Each flank of a small quadcopter has an infrared range sensor that looks out through the hull. I need the piece that closes the opening and holds the sensor's board at its distance. Two a craft, 100,000 a year.

The piece drops from above into a pocket 15.2 wide and 3.55 deep, measured inward from the hull's wall. The canopy closes the pocket 12.5 above its floor. The opening in the wall runs from 2.5 to 9.8 above the floor, and from 6.4 on one side of the pocket's middle to 6.9 on the other.

The board is 14.6 wide, 10 high and 0.8 thick. Its sensor faces the opening and stands 1.0 off the board, in the middle. Leads leave over the board's top edge. The sensor works at infrared wavelengths, and its inside should not be seen. The same piece must serve both flanks.

The pane and the spacer can be one moulding in dark polycarbonate that passes infrared.

The pane is 15.0 x 12.4 x 1.0. It fills the pocket with 0.1 at each side and above, so it overlaps the opening all round and can't fall out through it.

Two legs, 1 wide, 10 high and 1.5 deep, run up the pane's side edges. The board is glued to them, which leaves 0.5 between its sensor and the pane. Pane, legs and board add up to 1.0 + 1.5 + 0.8 = 3.3, so they slide into the 3.55 pocket as one unit. The legs end at the board's top, and the leads pass over it freely.

The piece is symmetric, so one mould serves both flanks. The outer face lies on the mould's parting, where it is easily polished, and the gate is in the upper edge, out of the sensor's view.

CAD program (CadQuery, mm):

```python
"""Flank window. Infrared-passing pane, with two legs that carry the sensor board; y is up, z runs inward."""

import cadquery as cq

SHELL = 1.0  # the pane's thickness
DECK_Z = 33
BAY_Z = 20.5
POCKET_HW = 7.6
FLANK_H = 10
FLANK_STAND = 1.5
PANE_H = DECK_Z - BAY_Z - 0.1

window = cq.Workplane("XY").box(2 * POCKET_HW - 0.2, PANE_H, SHELL, centered=(True, False, False))
legs = (
    cq.Workplane("XY", origin=(0, 0, SHELL))
    .pushPoints([(s * (POCKET_HW - 0.6), FLANK_H / 2) for s in (1, -1)])
    .rect(1, FLANK_H)
    .extrude(FLANK_STAND)
)

result = window.union(legs)
```
